- Holds a position sensor upright inside a closed housing, beside a wall.
- Datum: the wall's inner face, midway between two M4 screws that lie 26 mm apart on a level line.
- The screws come from outside, through upright slots in the wall, and reach about 6 mm inside. Nobody can hold a nut in there; the sensor is set by sliding the whole piece up or down.
- Sensor: 41 g, axis 19 mm from the wall. Its 16 mm body hangs 48 mm below its support. Above the body is an M12 neck 12 mm long, with a nut 18 mm across flats and 6 high.
- The support's top face lies 32 mm above the screws.
- Load: the sensor's light return spring, downward.
- 50 a year.

The load is tiny; access is the problem. The threads must stay with the bracket, so two M4 clinch nuts are pressed into 5.4 mm holes in its upright leg.

A sheet angle with one bend does the rest. It is 5052-H32, which bends without cracking, 2.5 mm thick and 40 wide, cut flat by laser and tumbled. The inside bend radius equals the thickness.

The shelf reaches 29 mm from the wall, which puts 10 mm of metal beyond the sensor's axis and supports its 18 mm nut. A 12.5 mm hole takes the M12 neck. Sheet and nut together use 8.5 of the neck's 12 mm.

The leg is 42 mm long and extends 10 mm below the screws. The clinch nuts stand 2 mm off the leg. The screws' ends reach past them, to about 6 mm from the wall, which leaves 5 mm to the sensor's body, measured square to the wall.

The part in build123d (millimetres):

```python
"""Sensor bracket. An angle; the origin is where the wall's face meets the shelf's top."""

from build123d import *

SIDES = (-1, 1)  # the two clinch nuts, left and right of the middle
WALL_T = 13
HOUSING_HALF = 68
HOUSING_INNER = HOUSING_HALF - WALL_T
SENSOR_Y = 36
BRACKET_T, BRACKET_W, BRACKET_SHELF, BRACKET_LEG, BRACKET_HOLE = 2.5, 40, 29, 42, 12.5
BRACKET_NUT_X = 13
BRACKET_NUT_Z = -32
CLINCH_HOLE = 5.4


def sketch(outline, plane=Plane.XY):
    """The outline on that plane, with its corners rounded."""
    points = [corner[:2] for corner in outline]
    clockwise = sum(a[0] * b[1] - b[0] * a[1] for a, b in zip(points, points[1:] + points[:1])) < 0
    with BuildSketch(plane) as face:
        Polygon(*(points[::-1] if clockwise else points), align=None)
        for u, v, *radius in outline:
            if radius and radius[0]:
                fillet(face.vertices().sort_by_distance((u, v, 0))[0], radius[0])
    return face.sketch


t = BRACKET_T
angle = [(0, 0, 2 * t), (-BRACKET_SHELF, 0), (-BRACKET_SHELF, -t), (-t, -t, t), (-t, -BRACKET_LEG), (0, -BRACKET_LEG)]
with BuildPart() as bracket:
    extrude(sketch(angle, Plane.YZ), BRACKET_W / 2, both=True)
    with Locations((0, SENSOR_Y - HOUSING_INNER)):
        Hole(BRACKET_HOLE / 2)
    with BuildSketch(Plane.XZ):
        with Locations(*[(s * BRACKET_NUT_X, BRACKET_NUT_Z) for s in SIDES]):
            Circle(CLINCH_HOLE / 2)
    extrude(amount=t, mode=Mode.SUBTRACT)

result = bracket.part
```
